One plate design for both ends of a round robot base, 400 a year. Positions (x, out) in mm from the robot's axis, seen from above with the outer edge toward you.

Both ends:
- M6 studs from spacers below into pillars above: (±168, 105), (±135, 157)
- Two castors below, M6 holes 48 x 30 about (±64, 142), wheel offset 20 from the swivel, up to 500 N each

Front only, screwed from above:
- Computer, M4: (±58, 113 and 183)
- Sensor brackets, M4: pairs 13 apart, 192.5 out, at ±31°
- Battery stop, M5: (±25, 97)
- Cable bush 16: (0, 203)

Rear only:
- Battery stop, M5: (±25, 201)
- Guard, M4: (±66, 182)
- Contact block below, M4 screws from above: (±15, 210)
- Cable bush 16: (86, 190)

Covers have inside radius 222. Tyres reach 82.5 out, at x 147 to 193. Indoors, sometimes damp.

I cut it from 6.35 mm S235, tap it and zinc-plate it. At this thickness the castor screws find over 5 mm of thread in the plate itself, so no nuts stand up under the equipment above.

Both ends' hole patterns go into one plate. A few holes stay empty at each end, but there is one drawing and one stock item.

The edge follows a 221.7 mm radius, just inside the covers, which it backs. The inner edge is straight at 90 mm, 7.5 mm clear of the tyres, and the sides end at x ±185.

A weak line runs through the outer castor holes and the cable hole at x = 88. If the outer pillars take all the load, 500 N x 80 mm = 40 N m. The remaining 86 mm of width gives 86 x 6.35² / 6 = 578 mm³, so about 70 MPa. With both castors swung inward the middle of the plate bears 62 N m and about 80 MPa, against a yield of 235.

CAD program (CadQuery, mm):

```python
"""Castor plate, as it lies at the front: outward is -y. Rear places are given at +y and swung by 180 degrees."""

import math
import cadquery as cq

WALL = 3  # formed and hot-bent ABS
PLATE = 6.35
CLEAR = {3: 3.4, 4: 4.5, 5: 5.5, 6: 6.6}  # ISO 273 medium
PAD_GAP = 6
BASE_R = 225
SONAR_R = 209.5
SONAR_ANGLES = (31, -31)
DOCK_T = 12
DOCK_Y = 204
CASTOR_BOLT = (24, 15)
CASTOR_X = 64
CASTOR_Y = 142
SHELF_EDGE = 90
SHELF_END = 185
INNER_R = BASE_R - WALL - 0.3  # plates that back the base shells
OUTER_PILLAR = (168, 105)
INNER_PILLAR = (135, 157)
BUMPER_WAY, CHARGER_WAY, SMALL_WAY_D = (0, -203), (-86, 190), 16
SONAR_FOOT = (6.5, 17)
BATTERY = (105, 260, 100)
BATTERY_Y = 55
BATTERY_STOP_SCREW = (16, 25)
GUARD_SCREW = (66, 127)
BOARD_SCREW = (58, 35)
BOARD_Y = 148
DOCK_SCREW = 15


def sin(degrees):
    return math.sin(math.radians(degrees))


def cos(degrees):
    return math.cos(math.radians(degrees))


def pair(x, y):
    return [(x, y), (-x, y)]


def four(x, y):
    return pair(x, y) + pair(x, -y)


def shifted(points, dx, dy):
    return [(x + dx, y + dy) for x, y in points]


def holes(body, points, d):
    """Round holes through the plate."""
    return body.pushPoints(points).circle(d / 2).cutBlind(PLATE)


PILLARS = four(*OUTER_PILLAR) + four(*INNER_PILLAR)
CASTOR_BOLTS = [p for x in (CASTOR_X, -CASTOR_X) for p in shifted(four(*CASTOR_BOLT), x, -CASTOR_Y)]
BOARD_POSTS = shifted(four(*BOARD_SCREW), 0, -BOARD_Y)
DOCK_SCREWS = pair(DOCK_SCREW, DOCK_Y + DOCK_T / 2)
GUARD_SCREWS = shifted(four(*GUARD_SCREW), 0, BATTERY_Y)  # the rear pair first
BATTERY_ENDS = {1: BATTERY_Y + BATTERY[1] / 2, -1: BATTERY_Y - BATTERY[1] / 2 - PAD_GAP}  # foam on the front stop presses the case against the rear one
BATTERY_SCREWS = [p for sign, y in BATTERY_ENDS.items() for p in pair(BATTERY_STOP_SCREW[1], y + sign * BATTERY_STOP_SCREW[0])]


def swung(points, angles):
    return [(x * cos(a) - y * sin(a), x * sin(a) + y * cos(a)) for a in angles for x, y in points]


SONAR_SCREWS = swung(pair(SONAR_FOOT[0], SONAR_FOOT[1] - SONAR_R), SONAR_ANGLES)
SHELF_THREADS = {6: CASTOR_BOLTS, 5: BATTERY_SCREWS[2:] + swung(BATTERY_SCREWS[:2], [180]),  # one plate serves front and rear
                 4: BOARD_POSTS + SONAR_SCREWS + swung(GUARD_SCREWS[:2], [180])}

plate = (
    cq.Workplane("XY")
    .box(2 * SHELF_END, BASE_R, PLATE, centered=(True, False, False))
    .edges("|Z")
    .fillet(6)
    .translate((0, -SHELF_EDGE - BASE_R, 0))
    .intersect(cq.Workplane("XY").circle(INNER_R).extrude(PLATE))
)
plate = holes(plate, [p for p in PILLARS if p[1] < 0], 6.3)
for d, points in SHELF_THREADS.items():
    plate = holes(plate, points, d)
plate = holes(plate, [BUMPER_WAY] + swung([CHARGER_WAY], [180]), SMALL_WAY_D)
plate = holes(plate, swung(DOCK_SCREWS, [180]), CLEAR[4])

result = plate
```
